Motor leads cross the folding joint of an aircraft's arm, and they must not chafe on its aluminium edges. Design one piece that serves both sides of the joint.

On each side the leads run through a 48 mm bore. On the frame side it is 71 mm long, on the arm side 58 mm. Beyond both there is free space of at least 20 mm. With the arm spread, the two mouths face each other 4 mm apart; the arm then swings 60° to the side. Two bundles of 18 mm pass through one above the other, 38 mm high together, with a 4 mm lead beside them. They bend at the mouths each time the arm folds, and are pulled through the bore at assembly. The piece must stay put when they are pulled. Quantity: 160 a year.

The bundles stand 38 mm high in a 48 mm bore, so the liner has to be thin. It has a 43 mm bore and is 47.6 mm outside, which is a 2.3 mm wall with 0.2 mm all round for adhesive.

The bend happens at the mouth. There the inner edge is rounded to 4 mm, so the leads lie on a curve and not on a corner. The far end gets a 1.2 mm round, enough for drawing leads through.

A rim 54 mm across and 1.5 mm thick rests on the face round the bore and stops the liner from being drawn in. That serves the frame side. The leads are pulled from the arm toward the frame, so on the arm side they draw the liner out of its bore, and there only the adhesive holds it; it must cure before the leads go through. Two rims facing each other leave 1 mm of the 4 mm gap.

The body is 73 mm long, so it passes the far edge of the longer bore by 2 mm and of the shorter by 15 mm. One piece therefore fits both sides. PA12 is tough, and powder printing makes the rounded lip without a mould. It leaves a grainy surface that would rub the leads, so the liner is vapour-smoothed after printing, then roughened on the outside for the adhesive.

CAD program (FreeCAD, mm):

```python
"""Cable liner. It lines the cable bore on each side of the fold, and turns a round lip to the cables."""

import math
import FreeCAD as App
import Part
from FreeCAD import Vector

BOND = 0.2
CABLE_BORE = 48
LINER_BORE, LINER_L, LINER_RIM = 43, 73, (54, 1.5)


def round_corner(x, z, radius, up):
    """The arc that rounds a corner on the bore, from the bore to the end face; up is 1 at the top and -1 at the bottom."""
    short = radius * (1 - math.sqrt(0.5))
    return Part.Arc(Vector(x, 0, z - up * radius), Vector(x + short, 0, z - up * short), Vector(x + radius, 0, z)).toShape()


inside, outside, (rim, lip) = LINER_BORE / 2, CABLE_BORE / 2 - BOND, LINER_RIM
top, bottom = 4, 1.2
section = Part.Wire([
    round_corner(inside, lip, top, 1),
    *Part.makePolygon([
        Vector(inside + top, 0, lip),
        Vector(rim / 2, 0, lip),
        Vector(rim / 2, 0, 0),
        Vector(outside, 0, 0),
        Vector(outside, 0, -LINER_L),
        Vector(inside + bottom, 0, -LINER_L),
    ]).Edges,
    round_corner(inside, -LINER_L, bottom, -1),
    Part.makeLine(Vector(inside, 0, bottom - LINER_L), Vector(inside, 0, lip - top)),
])
liner = Part.Face(section).revolve(Vector(0, 0, 0), Vector(0, 0, 1), 360)

result = liner
Part.show(result)
```
